- Keeps a battery pack off the steel tray of a small robot and stops it sliding.
- Pack: 53 mm long, 43.9 mm deep, lower edges rounded to 7.45 mm; 130 g.
- Datum: the tray's floor, under the pack's middle. Front wall 26.05 mm ahead, rear wall 22.95 mm behind; inside bend radius 1 mm.
- The rear wall is 40 mm wide and 1 mm thick, and open at both ends. The tray has no side walls.
- Behind the front wall, a nut and a lead need 2.4 mm within 24 mm of the middle.
- A 15 mm strap crosses the pack and goes down through two slots, 18 x 2 mm, centred 17 mm to the front and rear.
- The robot falls over often. 200 a year.

At 200 a year a mould does not pay, and the shape is a trough with thin walls and cut-outs, so it is sintered in PA12, which also insulates.

The floor is 1 mm thick and follows the pack's rounded edges with 0.2 mm of play. End walls of 2 mm, 13 mm high, stop the pack lengthwise with 0.5 mm each side. They reach to the tray's front wall, but pass the ends of its narrower rear wall; there a lip 5 mm high, between the end walls, meets it instead. The play is 0.2 mm at front and rear. Between the end walls the cradle's own front wall stands 2.9 mm back, which leaves room for the nut and the lead.

The tray has no sides to hold anything, so two lugs, 5 mm high, embrace the ends of its rear wall and keep the cradle from creeping sideways. The lower edges are chamfered by 1 mm to clear the bends.

At the middle, front and rear are cut away over 18 mm, so the strap runs in under the pack's rounded edges to its slots and holds pack and cradle together.

The part in CadQuery (millimetres):

```python
"""Battery cradle. A trough under the whole pack. Its end walls meet the tray's front wall, a low lip meets the rear one, and two lugs embrace that."""

import cadquery as cq

T = 1  # stainless sheet
TRAY_FRONT = -11
TRAY_REAR, REAR_WALL_W = 40, 40
CELL_D, SLEEVE, PACK_L = 14.5, 0.2, 53
PACK_R, PACK_W = CELL_D / 2 + SLEEVE, 3 * CELL_D + 2 * SLEEVE
STRAP_W, STRAP_T = 15, 1  # over the pack and under the tray's floor
PACK_Y = TRAY_REAR - T - STRAP_T - PACK_W / 2
STRAP_SLOT, STRAP_PITCH = (STRAP_W + 3, 2), 34
CRADLE_T, CRADLE_END, CRADLE_H, CRADLE_REAR_H = 1, 2, 13, 5  # floor and front wall, end walls; their height, and the rear's
CRADLE_PLAY, CRADLE_END_PLAY, CRADLE_LUG = 0.2, 0.5, 3


def span(x0, x1, y0, y1, z0, z1):
    """A box between two x, two y and two z."""
    return (
        cq.Workplane("XY")
        .box(abs(x1 - x0), abs(y1 - y0), abs(z1 - z0))
        .translate(((x0 + x1) / 2, (y0 + y1) / 2, (z0 + z1) / 2))
    )


front, rear = TRAY_FRONT + T + CRADLE_PLAY - PACK_Y, TRAY_REAR - T - CRADLE_PLAY - PACK_Y
side, end = PACK_W / 2 + CRADLE_PLAY, PACK_L / 2 + CRADLE_END_PLAY

cradle = (
    span(-end - CRADLE_END, end + CRADLE_END, front, rear, 0, CRADLE_H)
    .edges("|X and <Z")
    .chamfer(T)  # clears the tray's bends
)
trough = (
    span(-end, end, -side, side, CRADLE_T, CRADLE_T + 2 * CRADLE_H)
    .edges("|X")
    .fillet(PACK_R)
)
cradle = (
    cradle.cut(trough)
    .cut(span(-end, end, 0, rear, CRADLE_REAR_H, CRADLE_H))
    .cut(span(-end, end, front, -side - CRADLE_T, 0, CRADLE_H))  # room for the nut and the lead behind the tray's front wall
)
cradle = (
    cradle.edges("|Y and >Z")
    .filter(lambda e: abs(e.Center().x) < end + CRADLE_END / 2 and e.Length() > side)
    .chamfer(CRADLE_END / 4)
)
for s in (-1, 1):
    cradle = cradle.union(
        span(s * (REAR_WALL_W / 2 + CRADLE_PLAY), s * (end + CRADLE_END), rear - T, rear + CRADLE_LUG, 0, CRADLE_REAR_H)
    )
for s in (-1, 1):  # the strap's ways down to the slots
    cradle = cradle.cut(
        span(-STRAP_SLOT[0] / 2, STRAP_SLOT[0] / 2, s * (STRAP_PITCH / 2 - STRAP_SLOT[1]), s * PACK_W, 0, CRADLE_H)
    )

result = cradle
```
